At both ends of a contactor's four lanes, a strip takes the wire clamp and leads 12 A to a fixed contact tip, which makes 2,400,000 strips a year. It is pushed into plastic grooves 8.8 mm wide and 1.5 mm high, which stop it 3.65 mm inward of the clamp screw's axis, and must stay there against a 60 N outward pull on the wire. From that axis and the strip's front face, a 4 mm tip is welded 11.65 mm inward on a face 4.3 mm further back, between moving fins 5.9 mm apart; ribs 6.1 mm apart stand behind the strip and a wall lies 5.8 mm back, while in front an M3.5 x 0.6 screw, tightened to 1.2 N m, presses wires down under a washer 6.6 mm long.

This strip is terminal, nut and contact carrier in one. I stamp and bend it from half-hard brass and silver-plate it. The tongue is 5.2 x 1.5 mm, so 12 A gives 1.5 A/mm². Over its 14 mm or so it loses only about 12² x 0.11 mΩ = 0.02 W, and copper would give a softer thread for no useful gain. Its width leaves 0.35 mm to a fin beside it.

The screw pulls about 1.2 / (0.2 x 0.0035) = 1,700 N. The strip alone holds two and a half threads, so a drawn collar brings the thread to 2.9 mm. At 5 mm across, the collar passes between the ribs.

Two 90° bends with 1.2 mm inside radius set the tongue 4.3 mm back. Each edge has two barbs with square shoulders facing outward. The leading one stands out 0.15 mm and the trailing one 0.3 mm, so the second still cuts into fresh plastic. Their hold is to be tested.

CAD program (build123d, mm):

```python
"""Fixed contact. The origin is on the screw's axis at the strip's back face, 1.5 mm behind its front face; y points outward, z to the front."""

from build123d import *

BITE = 0.3
CUT = Mode.SUBTRACT
CLAMP_Z = 20.25
FLOOR = 15.8
STRIP, STRIP_Y, STRIP_W, TONGUE_W, BEND_R = 1.5, 10, 8.8, 5.2, 1.2
STRIP_END, STRIP_NECK, CRANK_Z, TONGUE_END = 24.6, 16.6, 14.2, 6.1
DROP = FLOOR - STRIP_Y - STRIP
THREAD = 3.5
NUT_H = 1.4


def placed(outline, su=1, sv=1, du=0):
    """An outline flipped by su and sv, and shifted by du."""
    return [(du + su * u, sv * v, *r) for u, v, *r in outline]


def mirrored(half):
    return half + placed(half, -1)[::-1]


def section(axis, at):
    return {"X": Plane.YZ.offset(at), "Y": Plane.XZ.offset(-at), "Z": Plane.XY.offset(at)}[axis]


def draw_out(sketch, axis, start, end, mode, taper):
    way = Vector(*[(axis == a) * (end - start) for a in "XYZ"]).normalized()
    with BuildPart(mode=Mode.PRIVATE) as feature:
        extrude(sketch.sketch, amount=abs(end - start), dir=way)
        if taper:
            draft([f for f in feature.faces() if abs(f.normal_at().dot(way)) < 0.5], Plane(section(axis, start).origin, z_dir=way), taper)
    add(feature.part, mode=mode)


def prism(axis, outline, start, end, mode=Mode.ADD, taper=0):
    """Sketches an outline at start and extrudes it along the axis to end, narrowing by taper."""
    with BuildSketch(section(axis, start)) as sketch:
        Polygon(*[p[:2] for p in outline], align=None)
        for u, v, r in (p for p in outline if p[2:] and p[2]):
            fillet(sketch.vertices().sort_by_distance((u, v))[0], r)
    draw_out(sketch, axis, start, end, mode, taper)


def rod(axis, centre, d, start, end, mode=Mode.ADD, taper=0):
    with BuildSketch(section(axis, start)) as sketch:
        with Locations(centre):
            Circle(d / 2)
    draw_out(sketch, axis, start, end, mode, taper)


def tapped_collar():
    rod("Z", (0, 0), THREAD + STRIP, 0, -NUT_H)
    rod("Z", (0, 0), THREAD, -NUT_H, STRIP, CUT)


def contact_plan(end):
    """The fixed contact from the front, about its screw, with the tongue's end at y = end."""
    pad, neck = STRIP_W / 2, STRIP_NECK - CLAMP_Z
    # the barbs bite into the housing's grooves, the second deeper than the first
    barbs = [corner for v, bite in ((2.5, BITE), (-0.8, BITE / 2)) for corner in ((pad, v), (pad + bite, v), (pad, v - STRIP))]
    return mirrored([(pad, STRIP_END - CLAMP_Z), *barbs, (pad, neck + 1), (pad - 0.5, neck), (TONGUE_W / 2, neck), (TONGUE_W / 2, end, 1.5)])


inner, outer = CRANK_Z - CLAMP_Z - STRIP / 2, CRANK_Z - CLAMP_Z + STRIP / 2
top, end = STRIP_END - CLAMP_Z, TONGUE_END - CLAMP_Z
with BuildPart() as part:
    prism("X", [(top, 0), (top, STRIP), (inner, STRIP, BEND_R + STRIP), (inner, STRIP - DROP, BEND_R), (end, STRIP - DROP), (end, -DROP),
                (outer, -DROP, BEND_R + STRIP), (outer, 0, BEND_R)], -STRIP_W, STRIP_W)
    prism("Z", contact_plan(end), -DROP, STRIP, Mode.INTERSECT)
    tapped_collar()

result = part.part
```
